This shaft carries the cam of an index table and is driven from one end at 50 rpm. Datum: the cam's middle, x toward the drive, mm.

- Cam: bore 22, length 60, key 6 × 6 × 40. It is held between two M20 × 1 locknuts with tab washers (4 mm tab); its place is set to a gauge.
- Taper bearings: bore 15, cone backs at x ±56, cones 11 wide. Both are fitted from outside.
- Left end: free to x −74.
- Lip seal for Ø14, lip at x 76.
- Gearmotor: hollow shaft Ø14 from x 131 to 198, key 5 × 5 × 40 centred at 159. It may stand 0.75 mrad askew.
- Signal flag: bore 14, x 209 to 219, held by an M5 set screw on the keyways' side.

Loads are 25 N m peak torque and 1.31 kN along the axis, either way. The inner part runs in oil splash. 200 a year.

Everything slides on from the ends, so the diameters fall outward: 22 at the cam, M20 × 1 threads, 18.5 necks, 15 at the bearings and 14 at the drive. The drive end passes the bearing cone with 0.5 mm all round. The shaft is 288 mm long, from x −69 to 219.

The weakest section is the drive keyway. Counting only the Ø11 core under its 3 mm depth, 25 N m gives 16 × 25,000 / (π × 11³) = 96 MPa. Heat-treated 42CrMo4 carries that easily and can be hardened locally for the seal's lip.

The cam seat is 54 mm long, shorter than the cam, so the locknuts clamp the cam itself. Beside the drive key the shaft is relieved to 13.6 mm, so the hollow shaft bears only in the middle and can stand slightly askew. Over those 40 mm, 0.75 mrad takes 0.03 mm of play, so the drive end is ground to between 13.95 and 13.97 mm; 14 f7 could leave only 0.016 mm.

It is turned from bar, and the seats are ground between centres, with undercuts at the bearing shoulders. A flat 6 mm from the axis takes the flag's screw.

CAD program (build123d, mm):

```python
"""Cam shaft. Along z from the middle of the cam; the keyways face +x."""

import math
from build123d import *

PUSH_FIT = 0.02  # the like of a keyed seat
TIGHT = 0.02
EDGE = 0.5
SEAL_LEAD = 2
UNDERCUT, UNDERCUT_W = 0.25, 1.5  # the wheel's relief at a ground seat's shoulder
HALF_W = 80
CHEEK_X = 56
CAM_BORE = 22
SEAT_END, NECK_D = 27, 18.5
THREAD_D, THREAD_PITCH, THREAD_END = 20, 1, 40
JOURNAL_D, SHOULDER, JOURNAL_END = 15, CHEEK_X, 67.5
DRIVE_D, SHAFT_END, BLIND_END = 14, 219, 69
CAM_KEY, DRIVE_KEY = (6, 40, 3.5), (5, 40, 3)  # width, length, depth in the shaft; DIN 6885 A
TAB_SLOT, TAB_SLOT_AT = (4, 31, 2), 43
CENTRE_D, CENTRE_TAP, CENTRE_THREAD = 8, 5, 12.5  # tapped centres, DIN 332 D M5
DRIVE_COVER_T = 12
ADAPTER_X = HALF_W + DRIVE_COVER_T
ADAPTER_L = 43
SHAFT_FLAT, SHAFT_FLAT_L = 6, 9
GEAR_X = ADAPTER_X + ADAPTER_L
GEAR_BOSS = 198
MOTOR_X = 159
HUB_START = GEAR_X - 4
HUB_FIT, HUB_RELIEF_D = 0.03, 13.6
HUB_RELIEFS = ((HUB_START - 1, MOTOR_X - DRIVE_KEY[1] / 2 - SEAL_LEAD), (MOTOR_X + DRIVE_KEY[1] / 2 + SEAL_LEAD, GEAR_BOSS))
KEYWAYS = ((CAM_KEY, CAM_BORE, 0), (DRIVE_KEY, DRIVE_D, MOTOR_X), (TAB_SLOT, THREAD_D, -TAB_SLOT_AT), (TAB_SLOT, THREAD_D, TAB_SLOT_AT))
PITCH = {3: 0.5, 4: 0.7, 5: 0.8, 6: 1, 8: 1.25}
TAP_DRILL = {3: 2.5, 4: 3.3, 5: 4.2, 6: 5, 8: 6.8}
UP = (Align.CENTER, Align.CENTER, Align.MIN)
CUT = Mode.SUBTRACT


def polar(r, angle, z=0):
    return (r * math.cos(math.radians(angle)), r * math.sin(math.radians(angle)), z)


def radial(r, angle, z):
    """A plane at radius r that faces away from the z axis."""
    return Plane(polar(r, angle, z), x_dir=(0, 0, 1), z_dir=polar(1, angle))


def half_section(*points):
    """The face through (radius, z) points that is revolved about z."""
    return Face(Wire.make_polygon([(r, 0, z) for r, z in points]))


def tapped(d, depth):
    """A blind thread down from z = 0; its core hole goes three pitches further."""
    core, end = TAP_DRILL[d], depth + 3 * PITCH[d]
    section = half_section((0, 0), (d / 2, 0), (d / 2, -depth), (core / 2, -depth), (core / 2, -end), (0, -end - 0.3 * core))
    return Solid.revolve(section, 360, Axis.Z)


def undercut(r, z, way, inside=False):
    """Corners of the relief of a ground seat of radius r, from its shoulder at z; the seat runs on that way."""
    floor, end = r + UNDERCUT if inside else r - UNDERCUT, z + way * UNDERCUT_W
    return [(floor, z), (floor, end), (r, end)]


seat, thread, neck, journal, drive = (CAM_BORE - PUSH_FIT) / 2, THREAD_D / 2, NECK_D / 2, (JOURNAL_D + TIGHT) / 2, (DRIVE_D - HUB_FIT) / 2
relief_end, centre = SEAT_END + 2 * THREAD_PITCH, CENTRE_D / 2 / math.tan(math.radians(30))
half = [
    (seat, SEAT_END), (neck, SEAT_END), (neck, relief_end), (thread, relief_end),
    (thread, THREAD_END - 0.75), (neck, THREAD_END), (neck, SHOULDER), *undercut(journal, SHOULDER, 1),  # M20 x 1, bearing seat 15 n6
]
reliefs = [corner for a, b in HUB_RELIEFS for corner in ((drive, a - SEAL_LEAD), (HUB_RELIEF_D / 2, a), (HUB_RELIEF_D / 2, b), (drive, b + SEAL_LEAD))]
with BuildPart() as shaft:
    section = half_section(
        (0, centre - BLIND_END), (CENTRE_D / 2, -BLIND_END), (journal - EDGE, -BLIND_END), (journal, 1 - BLIND_END),
        *[(r, -z) for r, z in reversed(half)], *half, (journal, JOURNAL_END), (drive, JOURNAL_END + SEAL_LEAD), *reliefs,  # drive end 13.97 +0/-0.02
        (drive, SHAFT_END - EDGE), (drive - EDGE, SHAFT_END), (CENTRE_D / 2, SHAFT_END), (0, SHAFT_END - centre),
    )
    revolve(section, Axis.Z)
    with Locations(Location((0, 0, SHAFT_END)), Location((0, 0, -BLIND_END), (180, 0, 0))):
        add(tapped(CENTRE_TAP, CENTRE_THREAD), mode=CUT)
    # Keyways, and slots for the tab washers
    for (width, length, depth), d, z in KEYWAYS:
        with BuildSketch(radial(d / 2 - depth, 0, z)):
            SlotOverall(length, width)
        extrude(amount=width, mode=CUT)
    # Flat for the switching cam's set screw
    with Locations(radial(SHAFT_FLAT, 0, SHAFT_END)):
        Box(2 * SHAFT_FLAT_L, DRIVE_D, 2, align=UP, mode=CUT)

result = shaft.part
```
